A bench feeder doses powder from a round hopper that weighs itself. This part closes the hopper's top, lets product in and lets displaced air out.

- **Datum:** the lower edge. It continues a barrel of 250 mm outside and 247 mm inside. A clamp rim, 250.4 mm in bore and 9.4 mm high, sits round it, flush with the edge.
- **Inlet:** a rubber cuff grips a central, upright neck of 150 mm outside diameter over 20 mm.
- **Vent:** a tube of 25.4 mm leaves outward and upward at 45°. Its axis starts 105 mm from the hopper's axis and 32.5 mm above the datum, 151° anticlockwise from the outlet side, seen from above.
- **Heap:** at least 1.5 litres of room above the datum.
- **Use:** lifted off by hand for cleaning; operators also lean on it.
- **Surroundings:** food powders, 10 to 40 °C, wiped down wet.
- **Number:** 60 a year.

The lid has to join a 250 mm barrel to a 150 mm inlet and be easy to clean. I spin it in one piece from 1.52 mm 316L. Sixty a year pay for a former, but not for press tools.

- **Wall:** it stands straight for 32 mm. At 247 mm inside that holds 1.5 litres, the room asked for the heap.
- **Roof:** it slopes 16°, so wiping water runs off outward.
- **Knuckle:** its outside radius is 20 mm, centred on the start of the vent's axis. The tube therefore meets the curve square, and its 25.8 mm hole can be drilled in a jig after spinning.
- **Neck:** it ends 85 mm above the lower edge, with 21 mm straight for the cuff. The inlet is cut open on the lathe.

The lid weighs about 0.9 kg (75,000 mm² × 1.52 mm × 8 g/cm³), which one hand can lift. How it takes a lean is still to be tested.

CAD program (FreeCAD, mm):

```python
"""Lid."""

import FreeCAD as App
import Part
from FreeCAD import Vector
from math import radians, sin, tan

THIN = 1.52
SEAM = 0.2
HOPPER_R = 125
INLET_R = 75
LID_WALL_H, LID_SLOPE, LID_KNUCKLE, LID_H = 47.5, 16, 20, 85
VENT_D = 25.4
VENT_TURN = 151
VENT_ROOT = (105, 32.5)


def outline(*points):
    """A polygon; a third number rounds that corner."""
    flat = [Vector(p[0], 0, p[1]) for p in points]
    corners = []
    arcs = []
    for i, p in enumerate(points):
        corner = flat[i]
        if len(p) == 2:
            corners.append((corner, corner))
            continue
        radius = p[2]
        back = (flat[i - 1] - corner).normalize()
        ahead = (flat[(i + 1) % len(flat)] - corner).normalize()
        half = back.getAngle(ahead) / 2
        reach = radius / tan(half)
        start, end = corner + back * reach, corner + ahead * reach
        middle = corner + (back + ahead).normalize() * (radius / sin(half) - radius)
        corners.append((start, end))
        arcs.append((i, Part.Arc(start, middle, end).toShape()))
    arcs = dict(arcs)
    edges = []
    for i, (start, end) in enumerate(corners):
        if i in arcs:
            edges.append(arcs[i])
        edges.append(Part.LineSegment(end, corners[(i + 1) % len(corners)][0]).toShape())
    return Part.Face(Part.Wire(edges))


neck_z = LID_WALL_H + (HOPPER_R - INLET_R) * tan(radians(LID_SLOPE))
step = THIN * tan(radians(45 - LID_SLOPE / 2))
section = outline((HOPPER_R, 0), (HOPPER_R, LID_WALL_H, LID_KNUCKLE), (INLET_R, neck_z, 2 * THIN), (INLET_R, LID_H), (INLET_R - THIN, LID_H),
                  (INLET_R - THIN, neck_z - step, 3 * THIN), (HOPPER_R - THIN, LID_WALL_H - step, LID_KNUCKLE - THIN), (HOPPER_R - THIN, 0))
part = section.revolve(Vector(0, 0, 0), Vector(0, 0, 1), 360)
vent = Part.makeCylinder(VENT_D / 2 + SEAM, 2 * LID_KNUCKLE, Vector(VENT_ROOT[0], 0, VENT_ROOT[1]), Vector(1, 0, 1))
part = part.cut(vent.rotated(Vector(0, 0, 0), Vector(0, 0, 1), VENT_TURN))

result = part
Part.show(result)
```
